Lid of the battery chamber in a flameproof mine robot. Forty a year. Datum: hull centreline x 0, y to the rear, in mm.

- The flange below has an opening 370 wide, from y −225 to 240, with R20 corners.
- Its M8 threads: seven across at y −261 and seven at y 276, evenly from x −222 to 222; also at x ±222, 26 either side of each rib.
- Ribs 12 thick and 50 high are welded across the top at y −120, 10 and 140.
- Neighbouring lids meet it at y −275 and 290. The hull is 470 wide.
- Two M25 × 1.5 breathers at x ±60, y −200. They need five full turns of thread.
- 1 MPa test pressure from below. The joint needs a flat flame path of 25 mm with no seal in it, and must keep out water jets.

The ribs carry the long span, so the plate only bridges the bays between them. The widest runs 135 mm from a rib's face to the front screws: 0.75·p·b²/t² = 0.75 × 135² / 10² = 137 MPa at 10 mm. S355 has ample margin and welds to the ribs. Ten millimetres also gives the breathers more than six turns at 1.5 pitch.

The blank is laser-cut to 470 × 563, which leaves 1 mm to each neighbour's boundary. The underside is milled after the ribs are welded, because welding pulls it out of flat.

The seal's groove is 4.8 wide and 2.7 deep, and starts 25.1 mm outside the opening, so the whole flame path lies inside it. A 3.5 mm cord is squeezed by 23%. The 26 screw holes, 9 across, stand outside the groove, so they need no seals of their own.

CAD program (CadQuery, mm):

```python
"""Battery lid."""

import cadquery as cq

CLEAR = {3: 3.4, 4: 4.5, 5: 5.5, 6: 6.6, 8: 9, 10: 11, 12: 13.5}  # ISO 273 medium


def spaced(first, last, count):
    return [first + (last - first) * k / (count - 1) for k in range(count)]


HULL_X = 235
BULKHEAD_Y = (-275, 290)
RIM, OPENING_R = 50, 20  # flat flame path of 25 inside the O-ring (IEC 60079-1)
LID_T = 10
LID_GAP = 1
LID_EDGE = 13
RIB = dict(screws=26)  # across the lids, with a screw on both sides of each end
RIB_Y = (-120, 10, 140)
SEAL_OUT = 27.5
SEAL_GROOVE = 4.8
SEAL_DEPTH = 2.7
BREATHERS, BREATHER_THREAD = [(-60, -200), (60, -200)], 25  # M25 x 1.5, in the battery's lid: a module that vents 400 l in two minutes raises the chamber by 0.04 MPa


def lid_screws():
    (front, rear), x = BULKHEAD_Y, HULL_X - LID_EDGE
    first, last = ([(a, y) for a in spaced(-x, x, 7)] for y in (front + LID_GAP + LID_EDGE, rear - LID_GAP - LID_EDGE))
    return [*first, *((a, y + s * RIB["screws"]) for a in (-x, x) for y in RIB_Y for s in (-1, 1)), *last]


def rounded_plate(x, front, rear, radius, thickness):
    return (
        cq.Workplane("XY", origin=(0, (front + rear) / 2, 0))
        .rect(2 * x, rear - front)
        .extrude(thickness)
        .edges("|Z")
        .fillet(radius)
    )


def opening(grow=0):
    front, rear = BULKHEAD_Y
    return rounded_plate(HULL_X - RIM + grow, front + RIM - grow, rear - RIM + grow, OPENING_R + grow, SEAL_DEPTH)


def lid_plate():
    """A flameproof lid, with its screw holes and the O-ring's groove underneath."""
    front, rear = BULKHEAD_Y
    groove = opening(SEAL_OUT + SEAL_GROOVE / 2).cut(opening(SEAL_OUT - SEAL_GROOVE / 2))
    return (
        rounded_plate(HULL_X, front + LID_GAP, rear - LID_GAP, 6, LID_T)
        .cut(groove)
        .faces(">Z")
        .workplane(origin=(0, 0, LID_T))
        .pushPoints(lid_screws())
        .hole(CLEAR[8])
    )


result = (
    lid_plate()
    .faces(">Z")
    .workplane(origin=(0, 0, LID_T))
    .pushPoints(BREATHERS)
    .hole(BREATHER_THREAD)
)
```
